Where a leg meets the upper joint, the rod must turn freely about its axis while carrying up to 10.8 kN either way. This pin makes that connection. Datum is the floor of a greased, 31 mm wide room in the fork.

Two thrust bearings 51103 (17 × 30 × 9) share the room, one on the floor and one under a bronze gland at 24 mm. Their shaft washers, 3.2 mm thick, face each other. The gland's 17 mm bore runs from 24 to 35.5 mm.

Above it the rod end has a 17 mm bore from 36.5 mm to a floor at 51 mm. An 11 mm hole goes on through that floor, and an M6 thread enters the bore sideways at 42 mm. The pin must be fixed to the rod end, and held from turning meanwhile through an M12 × 1 threaded hole in the room's floor, 10.9 mm clear. A plug there later reaches 2 mm into the room.

Quantity: 120 a year.

Two 9 mm bearings in a 24 mm room leave 6 mm between them, and that is the pin's flange. Thrust in either direction goes through it. At its root 10,800 / (π × 17 × 6) = 34 MPa.

The seats beside the flange are ground to 17.01 mm, so the shaft washers press on. Each is 4 mm long, just over a washer's thickness. Above them the shank drops to 16.95 mm, to turn in the gland and slide into the rod end.

An M10 screw through the rod end's floor draws the pin's end face home. At 45 N m it pulls about 25 kN. With the leg's peak on top, the end face bears 35,800 / 115 = 311 MPa, which calls for 42CrMo4 rather than plain steel.

An 8 mm hexagon in the lower end takes a key, 9.2 mm across its corners, through the threaded hole. That end stops 5 mm above the floor, clear of the plug. The pin is turned in two settings.

CAD program (CadQuery, mm):

```python
"""Swivel pin. z = 0 is the upper joint's centre; the floor of the fork's room is at z = 67, and the rod end lies toward +z."""

import math
import cadquery as cq

PITCH = {3: 0.5, 4: 0.7, 6: 1, 8: 1.25, 10: 1.5, 16: 2}
HEX_KEY, HEX_DEPTH, HEX_FLOOR = 8, 7, 9  # sockets that hold a pin while it is tightened
TIGHT = 0.01
HUB_FLOOR = 67
THRUST_BORE = 17
THRUST_OD = 30
THRUST_H = 9
SWIVEL_FLANGE_T, SWIVEL_JOURNAL, SWIVEL_SHANK = 6, THRUST_BORE + TIGHT, THRUST_BORE - 0.05
SWIVEL_Z = HUB_FLOOR + THRUST_H
GLAND_Z = SWIVEL_Z + SWIVEL_FLANGE_T + THRUST_H
SWIVEL_NOSE = SWIVEL_Z - 4
SWIVEL_END = 118
SWIVEL_SCREW_DEPTH = 18


def tan(a):
    return math.tan(math.radians(a))


SWIVEL_PIN = [(0, SWIVEL_NOSE), (SWIVEL_JOURNAL, SWIVEL_NOSE), (SWIVEL_JOURNAL, SWIVEL_Z), (THRUST_OD - 1, SWIVEL_Z),
              (THRUST_OD - 1, SWIVEL_Z + SWIVEL_FLANGE_T), (SWIVEL_JOURNAL, SWIVEL_Z + SWIVEL_FLANGE_T), (SWIVEL_JOURNAL, GLAND_Z - 5),
              (SWIVEL_SHANK, GLAND_Z - 4), (SWIVEL_SHANK, SWIVEL_END), (0, SWIVEL_END)]


def turned(outline):
    """A solid turned about z from an outline of (diameter, z)."""
    points = [(d / 2, z) for d, z in outline]
    return cq.Workplane("XZ").polyline(points).close().revolve(360, (0, 0, 0), (0, 1, 0))


def tapped(size, depth):
    """A blind tapped hole down -z: the thread, then three pitches of the tap drill and its point."""
    core, end = size - PITCH[size], -depth - 3 * PITCH[size]
    return turned([(0, end - core / 2 * tan(20)), (core, end), (core, -depth), (size, -depth), (size, 0), (0, 0)])


def hex_socket(key):
    """A hexagon broached down -z in a drilled hole."""
    hole = turned([(0, -HEX_FLOOR - key / 2 * tan(20)), (key, -HEX_FLOOR), (key, 0), (0, 0)])
    hexagon = cq.Workplane("XY").polygon(6, (key + 0.04) / math.cos(math.radians(30))).extrude(-HEX_DEPTH)
    return hole.union(hexagon)


socket = hex_socket(HEX_KEY).rotate((0, 0, 0), (1, 0, 0), 180).translate((0, 0, SWIVEL_NOSE))
thread = tapped(10, SWIVEL_SCREW_DEPTH).translate((0, 0, SWIVEL_END))

pin = (
    turned(SWIVEL_PIN)
    .faces("<Z").edges().chamfer(0.5)
    .faces(">Z").edges().chamfer(0.3)
    .edges("%CIRCLE").edges(cq.selectors.RadiusNthSelector(-1)).edges(">Z").chamfer(0.3)
    .cut(socket)
    .cut(thread)
)

result = pin
```
